A centrifuge rotor sits on a tapered shaft and can stick there. When the user undoes the central screw, that same screw should push the rotor off. Your part is what the screw pushes against.

The rotor's top is flat to at least 33 mm from the axis. In its middle is a recess, 21 mm across and 6 mm deep. The M10 screw stands on the recess floor; it has a flange 20 mm across and 2.5 mm thick, and above it a round head 16 mm across that ends 10 mm over the floor. An 8 mm hexagon key must reach the head. The rotor has two M3 threads, 21 mm from the axis and opposite each other, 9 mm deep.

Breaking the taper free takes up to 650 N. The rotor is autoclaved at 121 °C and turns at 4,500 rpm. We need 3,000 a year.

The cap has to let the screw's head through but stop its flange, so it is a flat ring. It is turned from 6061-T6 aluminium, which is light on a spinning part, and anodised.

A 16.5 mm bore clears the 16 mm head and overlaps the 20 mm flange by 1.75 mm all round. The flange is 2.5 mm thick in a 6 mm recess, so it rises 3.5 mm before it meets the cap and starts to lift the rotor.

At 4 mm thick, the cap finishes level with the screw's head. Its weakest section runs across the bore: half of 650 N acting 15 mm away gives about 45 MPa, far below yield. Each M3 screw carries 325 N, or 65 MPa.

The 58 mm diameter leaves 3.6 mm of metal outside the countersunk heads, which lie flush so that nothing catches a glove. The top edge has a 1 mm chamfer.

CAD program (build123d, mm):

```python
"""Hub cap. Traps the rotor screw's flange, so that unscrewing jacks the hub off its cone."""

from math import cos, radians, sin
from build123d import *

M3 = 3.4
CAP_R = 29
CAP_T = 4
CAP_BORE = 16.5
CAP_SCREW_R = 21
Z = Vector(0, 0, 1)


def polar(r, angle, z=0):
    return Vector(r * cos(radians(angle)), r * sin(radians(angle)), z)


CAP_HOLES = [polar(CAP_SCREW_R, a) for a in (45, 225)]


def outline(*corners):
    """A face through corners (u, v) or (u, v, radius)."""
    with BuildSketch() as sketch:
        with BuildLine():
            Polyline([c[:2] for c in corners], close=True)
        make_face()
        for u, v, radius in (c for c in corners if len(c) == 3):
            fillet(sketch.vertices().sort_by_distance((u, v))[0], radius)
    return sketch.sketch


def turned(*corners):
    """A solid of revolution about z through corners (r, z) or (r, z, radius)."""
    with BuildPart() as solid:
        with BuildSketch(Plane.XZ):
            add(outline(*corners))
        revolve()
    return solid.part


with BuildPart() as cap:
    add(turned((CAP_BORE / 2, 0), (CAP_R, 0), (CAP_R, CAP_T - 1), (CAP_R - 1, CAP_T), (CAP_BORE / 2, CAP_T)))
    with Locations([p + Z * CAP_T for p in CAP_HOLES]):
        CounterSinkHole(M3 / 2, 3.36, counter_sink_angle=90)

result = cap.part
```
